We need the pockets by which a fork truck picks up our palletizing robot. The machine weighs 1,700 kg and stands on a steel floor plate 1,240 mm long, 980 wide and 9.53 thick. The forks are 120 mm wide and 50 thick. They come in along the plate's length, from either end, with their middles 305 mm to each side of the plate's centre line. The pocket sits on top of the plate and takes half the weight, though a tilted fork may touch only a quarter of its length. Above it, the pedestal's end plates begin 200 mm over the floor. Drivers will miss now and then, so the mouths get knocked. Two per machine, 600 a year.

Each pocket has to guide a 120 x 50 mm fork and pass 8.3 kN into the floor plate. Rectangular S235 tube, 152.4 x 76.2 x 4.76 mm, does both without any forming: it is sawn to 1,240 mm, the plate's length, and welded down. Inside it leaves 142.9 x 66.7 mm, so the fork has 11 mm on each side and 17 mm in height.

The fork lifts against the top wall. If it touches only a quarter of the length, the load is 8,300 / 310 = 27 N/mm. Taken as a strip resting on the side walls, the top wall then bends with about 150 MPa, against a yield of 235. The side walls carry the pull down to the welds.

Both ends are dressed with a 0.4 mm chamfer inside and out, so that no saw burr is left under the paint.

The part in build123d (millimetres):

```python
"""Fork tube."""

from build123d import *

EDGE_BREAK = 0.4  # open cut edges are broken at 45 degrees, and drawn so where they are ground
PED_FLOOR = (1240, 980)
FORK_TUBE = (152.4, 76.2, 4.76)
ADD = Mode.ADD
X, Y, Z = Vector(1, 0, 0), Vector(0, 1, 0), Vector(0, 0, 1)
ALONG = {"x": X, "y": Y, "z": Z}
MIDDLE = (0, 0)


def both(size, middle=0):
    return (middle - size, middle + size)


def spot(axis, place, height):
    """A point from its height along an axis and its two other coordinates."""
    u, v = place
    return Vector({"x": (height, u, v), "y": (u, height, v), "z": (u, v, height)}[axis])


def across(axis, height):
    return Plane(spot(axis, MIDDLE, height), Y if axis == "x" else X, -Y if axis == "y" else ALONG[axis])


def polygon(corners):
    """Corners are (u, v), or (u, v, radius)."""
    corners = [c for k, c in enumerate(corners) if c[:2] != corners[k - 1][:2]]
    with BuildSketch(mode=Mode.PRIVATE) as sketch:
        turn = sum(a[0] * b[1] - b[0] * a[1] for a, b in zip(corners, [*corners[1:], corners[0]]))
        Polygon(*[c[:2] for c in corners][::1 if turn > 0 else -1], align=None)
        for u, v, radius in (c for c in corners if len(c) == 3 and c[2]):
            fillet(sketch.vertices().sort_by_distance((u, v, 0))[0], radius)
    return sketch.sketch


def rect(us, vs, radius=0):
    return polygon([(us[0], vs[0], radius), (us[1], vs[0], radius), (us[1], vs[1], radius), (us[0], vs[1], radius)])


def slab(axis, sketch, span, mode=ADD, edge=0):
    """Extrudes a sketch along an axis between two heights; edge rounds both rims."""
    solid = extrude(across(axis, min(span)) * sketch, abs(span[1] - span[0]), dir=ALONG[axis], mode=Mode.PRIVATE).solid() if edge else None
    if edge:
        return add(solid.fillet(edge, rims(solid, Axis((0, 0, 0), ALONG[axis]))), mode=mode)
    return extrude(across(axis, min(span)) * sketch, abs(span[1] - span[0]), dir=ALONG[axis], mode=mode)


def rims(part, axis):
    """The edges round both ends of an extruded part."""
    levels = part.edges().group_by(axis)
    return levels[0] + levels[-1]


def fork_tube_section():
    w, h, wall = FORK_TUBE
    return rect(both(w / 2), both(h / 2), 2 * wall) - rect(both(w / 2 - wall), both(h / 2 - wall), wall)


with BuildPart() as part:
    slab("x", fork_tube_section(), both(PED_FLOOR[0] / 2))
    chamfer(rims(part, Axis.X), EDGE_BREAK)

result = part.part
```
